- Half of the hollow link between a robot arm's upright base joint and its horizontal shoulder joint. The other half meets it in the plane of both axes; its rim has a groove 1.1 mm wide and 1.2 mm deep.
- Datum: centre of the base joint's seam. The shoulder axis lies 118.5 mm above it, and the shoulder's seam plane contains the base axis.
- An aluminium ring is bonded in at each joint: 82 mm outside up to 11 mm from its seam, then a 77.4 mm spigot up to 21 mm. Each spigot has a 5.2 mm hole facing this half, 16 mm from the seam; its wall is 1.45 mm.
- Inside, the base joint's boards reach 26 mm up. The shoulder motor reaches 38 mm back from its seam. A flat cable runs between them near the middle.
- Load: 30 Nm peak about the shoulder axis, and 30 Nm peak about the base axis.
- Visible, glossy, outdoors, dripping water, -10 to 40 °C.
- 200 a year.

The half must join two rings at right angles, clear two actuators and look like one smooth body. I mould it in PA6-GF30 and paint it once the pair is bonded.

- The wall is 2.6 mm, and 2.2 mm over the spigots. The link is shallowest just below the shoulder joint, about 22 mm deep and 71 mm wide; 30 Nm about the shoulder axis gives 6 to 7 MPa in bending there, and 30 Nm about the base axis about 6 MPa in shear.
- The skin is lofted from the round lower mouth into the cap behind the shoulder motor. It parts at its widest plane, so the half leaves the mould without slides.
- Each mouth is bored 0.1 mm clear of its spigot for adhesive. A 5 mm peg enters the ring's hole by 0.9 mm, which clocks and locks the ring without reaching through its wall.
- Tongues 0.9 mm wide and 1 mm high line up the rims.
- One drafted rib stands 48 mm up, between the actuators. It starts 24 mm from the parting plane, so the cable passes.
- The gate sits in a 0.6 mm pocket in the lower end face, where its stub can't hold the shell off the ring.

The model, in build123d:

```python
"""Left shoulder shell."""

import math
from dataclasses import dataclass
from functools import cache
from build123d import *

SHOULDER_H = 118.5  # seam of axis 1 to axis 2


@dataclass(frozen=True)
class Size:
    name: str
    d: float  # actuator seat
    shell: float  # link shell at the joint
    band: tuple  # diameter, width
    collar: float  # length of the connecting ring that the band covers
    ring_l: float
    spigot: float  # where the ring is bonded into the shell
    pegs: int  # holes in the spigot for the shell's pegs
    screw: tuple  # radial screws: thread, length
    screws: int  # in each row and bolt circle
    row: float
    pin_l: float
    body_l: float  # gear housing behind the seam
    seal: float  # bore of the seam's O-ring
    root: float  # gear housing under the output bearing
    mouth: float  # output housing's shoulder for that bearing
    bearing: tuple  # thin section, four-point contact: bore, outside, width
    nut_z: float
    neck: int  # the bearing nut's thread
    neck_bore: float
    rim_pcd: float
    gear: int  # strain wave frame size: pitch circle in tenths of an inch
    ratio: int
    spline: tuple  # circular spline: outside, width, bolt circle, screw length
    boss: tuple  # cup's boss: outside, bore, bolt circle, screw thread
    plate_t: float
    motor: tuple  # stator outside, stator bore, rotor outside, rotor bore, end winding, slots, poles
    nose: float  # motor housing's pilot
    flange_pcd: float
    spoke: tuple  # flexure: hub, inside of the rim, spoke width
    rated: float
    peak: float
    speed: float

    @property
    def r(self):
        return self.d / 2

    @property
    def pitch_d(self):
        return self.gear * 2.54

    @property
    def spline_z(self):
        return SPLINE_BACK + self.spline[1]

    @property
    def bearing_z(self):
        return self.nut_z - self.bearing[2]

    @property
    def neck_z(self):
        return self.nut_z + NUT_T + NECK_PROUD

    @property
    def out_z(self):
        return self.neck_z + TRACK_T + TRACK_GAP

    @property
    def cup_r(self):
        return 0.4905 * self.pitch_d

    @property
    def head_r(self):
        return self.neck_bore / 2 + 2.2

    @property
    def first(self):
        return 180 / self.screws


LARGE = Size("Large", d=74.5, shell=82, band=(88, 23), collar=11, ring_l=21, spigot=77.4, pegs=2, screw=(4, 10), screws=8, row=6, pin_l=5, body_l=18,
             seal=64, root=59.6, mouth=60.6, bearing=(50.8, 63.5, 6.35), nut_z=15.5, neck=50, neck_bore=44.8, rim_pcd=69,
             gear=17, ratio=136, spline=(60, 6, 54, 12), boss=(28, 11, 21, 3), plate_t=2,
             motor=(50, 35, 33.8, 26, 4, 18, 20), nose=60, flange_pcd=66.4, spoke=(28.5, 42, 4), rated=12, peak=30, speed=36)
PEG_D, PEG_H, PEG_Z = 5, 0.9, 5  # each half shell's peg in the ring's spigot, so far past the collar
NUT_T = 2.5
NECK_PROUD = 0.3
TRACK_T = 0.8
TRACK_GAP = 0.5
SPLINE_BACK = -5
WALL, BOND = 2.6, 0.1
PAST = 2  # the lofts run so far past each mouth
TONGUE_W, TONGUE_H, RIB_T, RIB_H, DRAFT = 0.9, 1, 1.6, 12, 1
GATE_POCKET = (10, 0.6)  # in a mouth's end face, at the crown and under the band: the gate's vestige stays clear of the ring, and the adhesive fills the rest
SHOULDER_ROWS = [  # from the lower mouth, through the cap, to the shoulder's mouth
    (41, 9, -41, 9, 41, 2), (41, 16, -41, 19, 41, 2), (40.8, 25, -41, 32, 41, 2), (36, 36, -41, 45, 39.5, 2),
    (20, 46, -41, 56, 37.5, 2.1), (0, 56, -41.5, 67, 36, 2.1), (-15, 66, -42, 79, 35.5, 2.2), (-20, 73, -43.5, 97, 38, 2.2),
    (-19.5, 76, -44.5, 121, 40.3, 2.1), (-18, 77.2, -41.5, 142, 40.8, 2), (-16, 77.5, -33, 155.5, 41, 2), (-13, 77.5, -22, 159.4, 41, 2), (-9, 77.5, -9, 159.5, 41, 2)]
SHOULDER_RIB = 48
SEAT_T = 4.4
UP = (Align.CENTER, Align.CENTER, Align.MIN)
DOWN = (Align.CENTER, Align.CENTER, Align.MAX)


def sin(a):
    return math.sin(math.radians(a))


def cos(a):
    return math.cos(math.radians(a))


def tan(a):
    return math.tan(math.radians(a))


def faired(rows, pitch=9):
    """Rows at even steps, on curves that pass through the given ones and never overshoot them."""
    rows = [(*r, 0)[:7] for r in rows]
    steps = [max(math.dist(a[0:2], b[0:2]), math.dist(a[2:4], b[2:4]), abs(a[4] - b[4])) for a, b in zip(rows, rows[1:])]
    rates = [[(v - u) / h for u, v in zip(a, b)] for a, b, h in zip(rows, rows[1:], steps)]
    slopes = [rates[0], *([2 * p * q / (p + q) if p * q > 0 else 0 for p, q in zip(a, b)] for a, b in zip(rates, rates[1:])), rates[-1]]
    out, count = [], max(round(sum(steps) / pitch), 22)
    for i in range(count + 1):
        s, k = i * sum(steps) / count, 0
        while k < len(steps) - 1 and s > steps[k]:
            s, k = s - steps[k], k + 1
        t, h = s / steps[k], steps[k]
        out.append([(1 + 2 * t) * (1 - t) ** 2 * a + t * (1 - t) ** 2 * h * p + t * t * (3 - 2 * t) * b + t * t * (t - 1) * h * q
                    for a, b, p, q in zip(rows[k], rows[k + 1], slopes[k], slopes[k + 1])])
    return out


def section_points(px, pz, qx, qz, half, n, dip, count=16):
    """One section from rim to rim on the +y side, and one point past the parting at each end."""
    points = []
    for k in range(-1, count + 2):
        c, s = cos(180 * k / count), sin(180 * k / count)
        r = (abs(c) ** n + abs(s) ** n) ** (-1 / n)
        u = r * c
        points.append(Vector((px + qx) / 2 + u * (px - qx) / 2, half * r * s * (1 - dip * math.exp(-(u / 0.42) ** 2)), (pz + qz) / 2 + u * (pz - qz) / 2))
    return points


def net(rows, depth=0.0):
    """The points of the skin, or of the surface that lies depth under it."""
    grid = [section_points(*row) for row in faired(rows)]
    if not depth:
        return grid
    out, last = [], len(grid) - 1
    for i, line in enumerate(grid):
        middle, moved = (line[1] + line[-2]) / 2, []
        for k, p in enumerate(line):
            normal = (grid[min(i + 1, last)][k] - grid[max(i - 1, 0)][k]).cross(line[min(k + 1, len(line) - 1)] - line[max(k - 1, 0)]).normalized()
            moved.append(p - normal * depth * math.copysign(1, normal.dot(p - middle)))
        if i in (0, last):  # the end sections stay flat
            square = (line[1] - line[-2]).cross(Vector(0, 1, 0)).normalized()
            level = sum((p - middle).dot(square) for p in moved) / len(moved)
            moved = [p + square * (level - (p - middle).dot(square)) for p in moved]
        out.append(moved)
    return out


def lofted(rows, depth=0.0, side=1):
    """The solid inside the skin on one side of the parting plane."""
    wires = []
    for line in net(rows, depth):
        line = [Vector(p.X, side * p.Y, p.Z) for p in line]
        wires.append(Wire([Edge.make_spline(line, parameters=list(range(len(line)))), Edge.make_line(line[-1], line[0])]))
    return Solid.make_loft(wires)


def parting(side):
    return Plane(origin=(0, 0, 0), x_dir=(1, 0, 0), z_dir=(0, side, 0))


def rim_strip(rows, rim, span, width):
    """A strip along the middle of the inner (1) or outer (-2) rim, over a span of its length."""
    sides = [[Vector(line[rim].X, 0, line[rim].Z) for line in net(rows, WALL / 2 + way * width / 2)] for way in (-1, 1)]
    a, b = (points[round(span[0] * (len(points) - 1)):round(span[1] * (len(points) - 1)) + 1] for points in sides)
    return Face(Wire([Edge.make_spline(a), Edge.make_line(a[-1], b[-1]), Edge.make_spline(b[::-1]), Edge.make_line(b[0], a[0])]))


def rib(plane, side, low):
    """A drafted rib in that plane, which stands down to low above the parting."""
    y, tall = Vector(0, side, 0), 50
    wide = RIB_T / 2 + tall * tan(DRAFT / 2)
    corners = [plane.origin + plane.z_dir * t + y * h - plane.x_dir * 70 for t, h in ((-RIB_T / 2, low), (RIB_T / 2, low), (wide, low + tall), (-wide, low + tall))]
    return Solid.extrude(Face(Wire.make_polygon(corners)), plane.x_dir * 140)


@dataclass(frozen=True)
class Half:
    """What a half shell and its mould are made of."""
    outside: Part
    inside: Part  # the room, with the ring seats
    tongues: tuple
    side: int
    mouths: list
    gate: Plane  # on the floor of the gate's pocket, at the bore


def end_face(place, size, side):
    """Where a half shell ends at a ring: x toward its crown, z into the link."""
    return Plane(origin=(place * Pos(0, 0, size.collar)).position, x_dir=(0, side, 0), z_dir=Plane(place).z_dir)


def half_shell(rows, mouths, side, tongues=(), grooves=(), ribs=(), seats=(), gate_mouth=0):
    """mouths: (place, size) of each connecting ring, z into the link."""
    gate = Plane(end_face(*mouths[gate_mouth], side).location * Pos(mouths[gate_mouth][1].spigot / 2 + BOND, 0, GATE_POCKET[1]))
    with BuildPart() as outside:
        add(lofted(rows, 0, side))
        split(bisect_by=parting(side))
        for place, size in mouths:
            with Locations(place * Pos(0, 0, size.collar)):
                Cylinder(size.shell / 2 + 1.5, 2 * PAST, align=DOWN, mode=Mode.SUBTRACT)
        with Locations(gate):
            Box(3 * WALL, GATE_POCKET[0], PAST, align=DOWN, mode=Mode.SUBTRACT)
        for place in seats:
            split(bisect_by=Plane(place), keep=Keep.BOTTOM)
    with BuildPart() as inside:
        add(lofted(rows, WALL, side))
        for place in seats:
            split(bisect_by=Plane(place * Pos(0, 0, -SEAT_T) * Rot(-math.copysign(DRAFT, place.position.X), 0, 0)), keep=Keep.BOTTOM)
        for plane, low in ribs:
            add(rib(plane, side, low), mode=Mode.SUBTRACT)
        for place, size in mouths:
            with Locations(place * Rot(0, 0, -90 * side)):
                Cylinder(size.spigot / 2 + BOND, size.ring_l + 0.3, align=UP)
            with Locations(Plane(origin=(place * Pos(0, 0, size.collar + PEG_Z)).position + Vector(0, side * (size.spigot / 2 - PEG_H), 0), z_dir=(0, side, 0))):
                Cone(PEG_D / 2 - 0.1, PEG_D / 2, 2 * PEG_H, align=UP, mode=Mode.SUBTRACT)  # the peg that clocks and locks the ring
        for rim, span in grooves:
            extrude(rim_strip(rows, rim, span, TONGUE_W + 2 * BOND), TONGUE_H + 2 * BOND, dir=(0, side, 0), both=True)
    raised = tuple(extrude(rim_strip(rows, rim, (a, b), TONGUE_W), TONGUE_H, dir=(0, -side, 0)) for rim, (a, b) in tongues)
    return Half(outside.part, inside.part, raised, side, mouths, gate)


TO_AXIS_2 = Pos(0, 0, SHOULDER_H) * Rot(0, 90, 0)
FLIP = Rot(180, 0, 0)
INNER_RIM, OUTER_RIM = 1, -2


def handed(side, strips):
    """The tongue is on the +y half, the groove in the other; the groove runs one section further."""
    return dict(tongues=strips) if side > 0 else dict(grooves=[(rim, (a - 0.04, b + 0.04)) for rim, (a, b) in strips])


@cache
def shoulder_half(side):
    ribs = [(Plane(origin=(0, 0, SHOULDER_RIB), x_dir=(1, 0, 0), z_dir=(0, 0, 1)), 2 * RIB_H)]
    return half_shell(SHOULDER_ROWS, [(Location(), LARGE), (TO_AXIS_2 * FLIP, LARGE)], side, ribs=ribs, **handed(side, [(INNER_RIM, (0.16, 0.38)), (OUTER_RIM, (0.16, 0.84))]))


half = shoulder_half(1)

with BuildPart() as shell:
    add(half.outside)
    add(half.inside, mode=Mode.SUBTRACT)
    for tongue in half.tongues:
        add(tongue)

result = shell.part
```
